Thin plastic wing skins keep their shape only if something holds them apart, and this rib does so 860 mm out from the centre line of a drone. From the axis of the 32 mm carbon spar, the skins' inner faces are 20 mm above and 18 mm below; the leading edge is 106 mm ahead, and a hinge web begins 99 mm behind. Two upright plastic webs, 1.5 mm thick, run along the wing and cross this station 20.5 mm ahead and 28 mm behind. They are put in from above. A servo lead needs a 10 mm way 38 mm behind. The air load on this station is about 60 N. Skins lengthen with heat and the spar doesn't. Both wings use one, so 120 a year.

60 N is little, so this rib needs glue area and low mass more than strength. I laser-cut it from 3 mm birch plywood, which bonds well, weighs a quarter of aluminium and needs no tool.

The spar nearly fills the wing here. Its hole leaves under 4 mm of wood above and about 2 mm below. That is enough because the skins are bonded to the edge and hold it together. The hole has 0.1 mm of play all round and no glue, so the rib moves along the spar as the skins grow.

Each upright web crosses in a slot 1.8 mm wide, open at the top and ending at the spar's axis. The webs are notched from below to match, so they drop in and set the rib's place along the wing. Lightening holes stay at least 6 mm away from slots and other holes.

CAD program (CadQuery, mm):

```python
"""Rear rib D. Lies about x = 0, with y aft and z up from the wing's chord plane; the spar's axis is at y = 2065.5, z = 4."""

import math
import cadquery as cq

WING_WALL = 1.2
BOND = 0.1  # glue line between a skin and what is bonded into it
THICKEST = 0.35  # of the chord
TRAILING = 1.1  # half the thickness of a trailing edge
REAR = ((85, 1660, 2425, 172), (200, 1757, 2322, 99), (300, 1838, 2283, 71), (420, 1891, 2260, 57), (600, 1928, 2234, 47), (800, 1954, 2219, 42), (1042, 1974, 2222, 39), (1700, 2029, 2240, 32), (2440, 2094, 2258, 24))  # x, leading edge, trailing edge, thickness
ABOVE = 0.62  # of the thickness, above the chord plane
RIB_T, WEB_T, SHEAR_T = 3, 4, 1.5
SPAR_LINE = ((204, 2040), (1950, 2108), 4)  # two points in plan, and the height
SPAR_D = 32
RIB_X = 860
LANE = (2104, 4, 10)  # y, z and diameter
SHEAR_WEBS = (-20.5, 28)  # aft of the spar's axis
ELEVON = ((320, 2196), (1196, 2176))  # ends of the hinge line
HINGE_WEB = 15  # from the hinge line to the fixed web ahead


def along(rows, at):
    """The columns of rows at a value of the first, on curves that never overshoot."""
    k = min(max(sum(r[0] <= at for r in rows) - 1, 0), len(rows) - 2)
    step = rows[k + 1][0] - rows[k][0]
    t = (at - rows[k][0]) / step

    def slope(j, i):
        spans = [(rows[m + 1][0] - rows[m][0], rows[m + 1][i] - rows[m][i]) for m in (max(j - 1, 0), min(j, len(rows) - 2))]
        (h0, p), (h1, q) = [(h, rise / h) for h, rise in spans]
        return 3 * (h0 + h1) / ((h0 + 2 * h1) / p + (2 * h0 + h1) / q) if p * q > 0 else 0

    return [(1 + 2 * t) * (1 - t) ** 2 * rows[k][i] + t * (1 - t) ** 2 * step * slope(k, i) + t * t * (3 - 2 * t) * rows[k + 1][i] + t * t * (t - 1) * step * slope(k + 1, i) for i in range(1, len(rows[0]))]


def aerofoil(u, high, full):
    """Height over the chord plane at u of the chord."""
    if u < THICKEST:
        return high * (1 - (1 - max(u, 0) / THICKEST) ** full) ** (1 / full)
    s = (u - THICKEST) / (1 - THICKEST)
    return TRAILING + (high - TRAILING) * (1 - 1.5 * s * s + 0.5 * s ** 3)


def wing_z(side, x, y, inset):
    """z of the upper (side 1) or lower (-1) surface in the wing's frame, moved in by inset."""
    def high(x, y):
        le, te, thick = along(REAR, x)
        return aerofoil((y - le) / (te - le), thick * (ABOVE if side > 0 else 1 - ABOVE), 2 if side > 0 else 2.3)

    downhill = complex(high(x - 0.05, y) - high(x + 0.05, y), high(x, y - 0.05) - high(x, y + 0.05))
    rim = [(inset * math.sin(a) * downhill / (abs(downhill) or 1), inset * math.cos(a)) for a in steps(0, 1.5, 10)]
    return side * min(high(x + way.real, y + way.imag) - drop for way, drop in rim)


def crossing(is_past, low, high):
    """Where is_past turns true between low and high."""
    for _ in range(24):
        low, high = (low, (low + high) / 2) if is_past((low + high) / 2) else ((low + high) / 2, high)
    return high


def steps(first, last, count):
    return [first + (last - first) * k / count for k in range(count + 1)]


def hinge_y(x, aft):
    """y at x of a line that runs so far aft of the hinge line."""
    (x0, y0), (x1, y1) = ELEVON
    return y0 + ((x - x0) * (y1 - y0) + aft * math.dist(*ELEVON)) / (x1 - x0)


def room_runs(xs, inset, last):
    """Upper and lower edge (y, z) of what fits between the skins at all of xs."""
    def z(side, y):
        return side * min(side * wing_z(side, x, y, inset) for x in xs)

    le, te, _ = along(REAR, xs[0])
    thickest = le + THICKEST * (te - le)
    first = crossing(lambda y: z(1, y) - z(-1, y) > 0.55 * (z(1, thickest) - z(-1, thickest)), le - 20, thickest)
    ys = [first + (last - first) * s ** 1.5 for s in steps(0.05, 1, 14)]
    ys = [first + (y - ys[0]) * (last - first) / (last - ys[0]) for y in ys]
    return [(y, z(1, y)) for y in ys], [(y, z(-1, y)) for y in ys[::-1]]


def halving(own, other, slope):
    """Width of the slot in a plate that another one crosses at a slope."""
    return other * math.hypot(1, slope) + own * abs(slope) + 2 * BOND


faces = (RIB_X - RIB_T / 2, RIB_X + RIB_T / 2)
cove = min(hinge_y(x, -HINGE_WEB - WEB_T) for x in faces) - BOND  # the rib ends against the fixed web
upper, lower = room_runs(faces, WING_WALL + BOND, cove)

(x0, y0), (x1, y1), spar_z = SPAR_LINE
sweep = (y1 - y0) / (x1 - x0)
spar_y = y0 + (RIB_X - x0) * sweep

# y, z, half length and half height of the holes for what passes through the rib
lane_y, lane_z, lane_d = LANE
holes = [
    (spar_y, spar_z, SPAR_D / 2 * math.hypot(1, sweep) + RIB_T / 2 * sweep + BOND, SPAR_D / 2 + BOND),
    (lane_y, lane_z, lane_d / 2, lane_d / 2),
]
slots = [spar_y + aft for aft in SHEAR_WEBS]

for y in steps(upper[0][0], upper[-1][0], 40):  # lightening holes, where there is room
    top, bottom = (wing_z(side, RIB_X, y, WING_WALL) for side in (1, -1))
    r = round(0.28 * (top - bottom))
    if r > 3 and upper[0][0] + 2 * r + 6 < y < upper[-1][0] - r - 8 and all(abs(y - hole[0]) > r + hole[2] + 7 for hole in holes) and all(abs(y - at) > r + 7 for at in slots):
        holes.append((y, (top + bottom) / 2, r, r))

plate = (
    cq.Workplane("YZ")
    .spline(upper, parameters=list(range(len(upper))))
    .lineTo(*lower[0])
    .spline(lower, parameters=list(range(len(lower))))
    .close()
)
for y, z, half_length, half_height in holes:
    plate = plate.moveTo(y, z)
    plate = plate.circle(half_length) if half_length == half_height else plate.ellipse(half_length, half_height)
plate = plate.extrude(RIB_T / 2, both=True)

# slots that the shear webs drop into, down to the spar's axis
webs = (
    cq.Workplane("YZ")
    .pushPoints([(y, spar_z + 30) for y in slots])
    .rect(halving(RIB_T, SHEAR_T, sweep), 60)
    .extrude(RIB_T, both=True)
)

result = plate.cut(webs)
```
